The belt drive at each end of a washing robot's brush needs a lid against spray, fingers and knocks. It goes over a plate 172.8 x 46.4 mm that lies on the beam's end and reaches from 20.9 mm before the brush's axis to 151.9 mm beyond it. The plate's two long edges have M4 threads at 47 and 79 mm from that axis, 5 mm out from the beam's end. The highest thing inside, a screw head, stands 37.7 mm out. Whatever the lid adds outward counts twice in the robot's width. It comes off on site whenever a brush is changed. 200 a year.

An open box folded from one laser-cut blank suits 200 a year and needs no tool of its own. I take 0.8 mm stainless 304: it stands water and scuffs without a coat, and adds least to the width.

Outside it measures 175 x 48 x 39 mm. Inside, the long walls lie on the plate's edges, and the short ones have 0.3 mm to spare. The top's inner face is at 38.2 mm, half a millimetre above the highest screw head.

The four walls stop 1.9 mm short of each corner, so they fold freely and need no welding; the corners stay slightly open. Two 4.5 mm holes in each long wall meet the plate's threads. With four screws from the sides, nothing stands out beyond the top.

The model, in OpenSCAD:

```openscad
// Case cover.

$fn = 96;

CLEAR_4 = 4.5;  // clearance hole
CASE_U = [-22, 153];
CASE_HALF = 24;
CASE_W = 39;
COVER_T = 0.8;
COVER_SCREWS = [47, 79];
PLATE_T = 10;

COVER_SCREW_Z = PLATE_T / 2;
COVER_INSET = 2 * COVER_T + 0.3;  // the walls end so far from each corner

low = CASE_U[0];
high = CASE_U[1];
middle = (low + high) / 2;
eps = 0.1;

// An upright outline from bottom to top, with its two upper corners rounded.
module outline(half, top, r, bottom = 0) {
    hull() {
        translate([-half, bottom]) square([2 * half, top - r - bottom]);
        for (side = [-1, 1])
            translate([side * (half - r), top - r]) circle(r);
    }
}

// The section of sheet folded down at both sides; inner radius = thickness.
module folded(half, top, t) {
    difference() {
        outline(half, top, 2 * t);
        outline(half - t, top - t, t, -eps);
    }
}

module cover() {
    difference() {
        translate([middle, 0, 0]) union() {
            rotate([90, 0, 90])
                linear_extrude(height = high - low - 2 * COVER_INSET, center = true)
                    folded(CASE_HALF, CASE_W, COVER_T);
            rotate([90, 0, 0])
                linear_extrude(height = 2 * (CASE_HALF - COVER_INSET), center = true)
                    folded((high - low) / 2, CASE_W, COVER_T);
        }
        // screw holes, through both long walls
        for (u = COVER_SCREWS)
            translate([u, 0, COVER_SCREW_Z])
                rotate([90, 0, 0])
                    cylinder(d = CLEAR_4, h = 2 * (CASE_HALF + eps), center = true);
    }
}

cover();
```
